Please design the plate that hangs a planetary gearbox and its servo motor, 2.6 kg together, under a winding spindle and in line with it. Datum: the spindle's axis, at the lower ends of four posts.

- Posts: 14 mm hexagons on a 70 mm square, tapped M5, 10 mm deep.
- From above, a round skirt centred on the spindle reaches 4 mm below the datum. It is 49.98 mm across and must centre the plate.
- From below, the gearbox: 60 mm square with corners rounded to 5 mm, spigot 49.98 x 7 mm, flange 8 mm thick with four 5.5 mm holes on a 70 mm circle, at 45° to the sides.
- The plate lies in a table window of 100 x 100 mm. A square foam ring, 81 mm inside and 94 mm outside, rises from below to 11 mm under the datum. The plate should squeeze it by about 1 mm, to keep wire dust out of the cabinet.

The gearbox is bolted on first; the posts' screws must then still be in reach from below. Peak torque is 36 N m. We build 50 a year.

Spindle and gearbox must share one axis, and a centring spigot enters the plate from each side. One 50 mm bore right through takes both, so there are no two seats to align.

- **Thickness, 12 mm.** The skirt enters by 4 mm and the gearbox by 7 mm, which leaves 1 mm between them. The underside then also squeezes the foam ring by 1 mm.
- **Outline, 90 x 90 mm.** It clears the table's window by 5 mm all round and covers the inner 4.5 mm of the ring.
- **Post screws.** Their heads are sunk 5.4 mm into the underside, inside the foam ring. They lie about 5 mm outside the gearbox's corners, so a key reaches them with the gearbox on.
- **Gearbox threads.** Four blind M5, 7 mm deep.
- **Torque.** 36 N m on posts 49.5 mm from the axis is 182 N for each.

It is milled from flat bar in S235 and painted, but not in the bore and the threads, nor where posts, screw heads and gearbox bear: a coat of 0.05 mm would close the bore to 49.9 mm, and neither spigot would enter. Face, bore and gearbox holes are cut in one set-up, to keep the gearbox square to its seat.

CAD program (build123d, mm):

```python
"""Gearbox plate. Its underside is at z = 0, so the datum, at the posts' lower ends, is at z = 12."""

from math import cos, radians, sin
from build123d import *

G_EIGHTH, G_QUARTER = 9.73, 13.16
PITCH = {2: 0.4, 3: 0.5, 4: 0.7, 5: 0.8, 6: 1, 8: 1.25, 10: 1.5, 20: 1.5, G_EIGHTH: 0.907, G_QUARTER: 1.337}  # M20: gland thread, EN 60423
CLEARANCE = {3: 3.4, 4: 4.5, 5: 5.5, 6: 6.6, 8: 9}
COUNTERBORE = {4: 8, 5: 9.5, 8: 14}
SERVO_SPIGOT = 50
SERVO_CIRCLE = 70
corner_r = 5
gear_plate, gear_post_grid = 90, 70
gear_plate_t, gear_plate_thread = 12, 7
UNDER = (Align.CENTER, Align.CENTER, Align.MAX)
DOWN = Rot(180, 0, 0)


def grid(dx, dy, at=(0, 0)):
    """The corners of a rectangle; a pair if one side is 0."""
    return [(at[0] + x, at[1] + y) for x in sorted({-dx / 2, dx / 2}) for y in sorted({-dy / 2, dy / 2})]


def circle(d, start=45, at=(0, 0)):
    """Four places on a bolt circle."""
    return [(at[0] + d / 2 * cos(radians(a)), at[1] + d / 2 * sin(radians(a))) for a in range(start, start + 360, 90)]


def places(points, z=0, facing=Rot(0, 0, 0)):
    return [Pos(x, y, z) * facing for x, y in points]


def tapped(d, depth):
    """A blind thread, with its core hole three pitches deeper."""
    Cylinder(d / 2, depth, align=UNDER, mode=Mode.SUBTRACT)
    Cylinder(round(d - PITCH[d], 1) / 2, depth + 3 * PITCH[d], align=UNDER, mode=Mode.SUBTRACT)


def sunk(d):
    """Depth of the counterbore for a cap screw."""
    return d + 0.4


def counterbored(d, depth):
    CounterBoreHole(CLEARANCE[d] / 2, COUNTERBORE[d] / 2, sunk(d), depth)


with BuildPart() as p:
    with BuildSketch():
        RectangleRounded(gear_plate, gear_plate, corner_r)
    extrude(amount=gear_plate_t)
    Hole(SERVO_SPIGOT / 2)  # planetary square 60 mount
    with Locations(places(circle(SERVO_CIRCLE), 0, DOWN)):
        tapped(5, gear_plate_thread)
    with Locations(places(grid(gear_post_grid, gear_post_grid), 0, DOWN)):
        counterbored(5, gear_plate_t)

result = p.part
```
